Air pads on a measuring machine are pushed toward their rail by a ball-ended screw. The pad must tilt freely to lie flat, and a soft aluminium pad can't take the ball directly. This part sits between them.
- Ball: 15.875 diameter, pressing along the pad's axis.
- Pad: a central hole in its back, 25 diameter and 10 deep, with a 0.5 lead-in.
- Some pads have a disc spring between this part and the pad's back, with a 25.4 bore, 50 outside, and up to 3.3 high when fitted. The part must stay guided in the pad while the spring works.
- Highest load 22 kN, steady, with tilts far below a degree.
- Clean, dry air, with handling during set-up.
- 40 a year.

At 22 kN the ball needs a matching cup in steel. I turn the part from C45 and blacken it against rust. In a half sphere of the ball's own diameter the mean pressure would be 22,000 / (π/4 x 15.875²) = 111 MPa.

But such a cup has no clearance at its rim: turned even 0.01 under size, it grips the ball there, and the pad can't tilt freely. So I open the cup to 16 diameter, which leaves 0.06 all round at the rim. The ball then bears at the bottom of the cup, on a circle about 10.5 across, with a mean of some 250 MPa and a peak of 380. C45 begins to yield under a ball at a peak of about 490.

A 36 head, 4 thick, spreads that load on the pad. Between the head's rim and the chamfered hole it bears on about 490 mm², which is 45 MPa on the aluminium. The same head spans the bore of the disc spring.

Below it a 24.95 stem slides in the 25 hole. It is 9.5 long, so the head seats before the stem touches bottom, and with the spring fitted 6.2 of it stays in the hole. The cup reaches 4 into the stem and leaves 5.5 of steel under the ball. A 0.5 chamfer helps the stem in.

The model, in CadQuery:

```python
"""Large ball seat."""

import cadquery as cq

BALL_SCREWS = {20: (1.5, 15.875, 95), 12: (1, 9.525, 85), 8: (1, 6.35, 40)}  # pitch, ball, length from the ball's centre
BALL_SEATS = {20: (25, 10, 36, 4), 12: (12, 7, 18, 3), 8: (8, 5.5, 12, 3)}  # guide hole and its depth, head and its thickness
CUP_PLAY = 0.125  # on the ball's diameter, so that the cup's rim can't grip it


def turned(*profile):
    """Revolves (radius, height) points about Z."""
    return cq.Workplane("XZ").polyline(profile).close().revolve(360, (0, 0), (0, 1))


def seat_profile(screw):
    guide, depth, head, thick = BALL_SEATS[screw]
    r, end = guide / 2 - 0.025, 0.5 - depth
    return [(r - 0.5, end), (r, end + 0.5), (r, 0), (head / 2, 0), (head / 2, thick)]


screw = 20

thick = BALL_SEATS[screw][3]
seat = turned((0, seat_profile(screw)[0][1]), *seat_profile(screw), (0, thick))
ball = cq.Workplane("XY", origin=(0, 0, thick)).sphere((BALL_SCREWS[screw][1] + CUP_PLAY) / 2)

result = seat.cut(ball)
```
